For the left arms of a folding drone we need the beam between the fold and the motor, two per aircraft and 120 a year.

Measure from its inner end, which seats in a socket of 40.2 mm bore and 58 mm depth. A 4 mm bolt crosses the socket 33 mm from the seat. Looking outward, the bolt's top leans 12° to the right of vertical.

The motor's axis is at 508 mm. Its mount has a half-round 40 mm seat on top of the beam and reaches to 565 mm; an end cap needs another 9 mm. The leads pass up into the mount through a 16 mm bush at 551 mm, which is pressed into mount and beam and sets the mount upright. Inside, they lie in a coil that slides when the arm folds; with the leads' sleeve it needs 37 mm across.

The rotor lifts with 220 N and twists with 10 N m about its own axis. Less weight means more flying time.

Socket and mount ask for 40 mm outside, and the coil for 37 mm inside. A round tube with 1.2 mm wall leaves a 37.6 mm bore.

The worst bending is at the socket's mouth: 220 N x 0.45 m = 99 N m. On 1,378 mm³ that is 72 MPa, far below the 500 MPa at which 7075-T6 yields. The motor rises by about 3.4 mm from bending. The tube weighs some 236 g.

It's sawn to 574 mm, which gives the end cap its 9 mm beyond the mount. Only two features are drilled. A 4.1 mm hole goes through both walls 33 mm from the inner end, turned 12° to match the bolt. A 16 mm hole at 551 mm goes through the top wall only, and is reamed for the bush's press fit. It lies beyond the motor's axis, so the large opening takes almost none of the thrust's bending. The tube is anodised.

The part in build123d (millimetres):

```python
"""Left arm tube."""

from build123d import *

LOW = Align.MIN
MID = Align.CENTER
UP = (MID, MID, LOW)
MOTOR_R = 800
HINGE_R = 280
PIN_LEAN = 12  # the cross bolt's lean from vertical
CROSS_BOLT_X, CROSS_BOLT_HOLE, TUBE_SEAT = 45, 4.1, 12
TUBE_D, TUBE_WALL, TUBE_END = 40, 1.2, 66
TUBE_L = MOTOR_R + TUBE_END - HINGE_R - TUBE_SEAT
FERRULE_X = 43
FERRULE_D = 16
roll = PIN_LEAN

with BuildPart() as p:
    with BuildSketch(Plane.YZ):
        Circle(TUBE_D / 2)
        Circle(TUBE_D / 2 - TUBE_WALL, mode=Mode.SUBTRACT)
    extrude(amount=TUBE_L)
    with Locations(Pos(CROSS_BOLT_X - TUBE_SEAT, 0, 0) * Rot(roll, 0, 0)):
        Cylinder(CROSS_BOLT_HOLE / 2, TUBE_D + 2, mode=Mode.SUBTRACT)
    with Locations((TUBE_L - TUBE_END + FERRULE_X, 0, 0)):
        Cylinder(FERRULE_D / 2, TUBE_D, align=UP, mode=Mode.SUBTRACT)

result = p.part
```
